Users of a laboratory machine hold a 13.56 MHz radio tag against its steel front panel. The panel has a 35 mm square hole with 2 mm corners, and the reader module, 32 x 32 x 12 mm and 12 g, sits in that hole behind this part and is carried by it. The part covers the hole and shows where to hold the tag. The next control begins 45 mm from the hole's centre. The front is wiped with ethanol. Plan on 200 a year.

Metal in front of the reader would block its field, so the cover is plastic. ABS sheet is enough for a light touch and a quick wipe. For 200 a year I rout it from the flat sheet and pay for no mould. A laser would melt the edge of ABS and give off poisonous fumes, hydrogen cyanide among them.

It is 43 mm square, so it laps the panel by 4 mm on every side. That is room for a band of foam tape, which also lets plastic and steel grow differently. The reader is taped to the middle of the back and has 1.5 mm of air to the steel all round. At 1.5 mm the plate keeps the tag close to the reader. The 4 mm corners leave nothing sharp to catch a glove.

CAD program (CadQuery, mm):

```python
"""Tag target."""

import cadquery as cq

result = (
    cq.Workplane("XZ")
    .rect(43, 43)
    .extrude(1.5)
    .edges("|Y")
    .fillet(4)
)
```
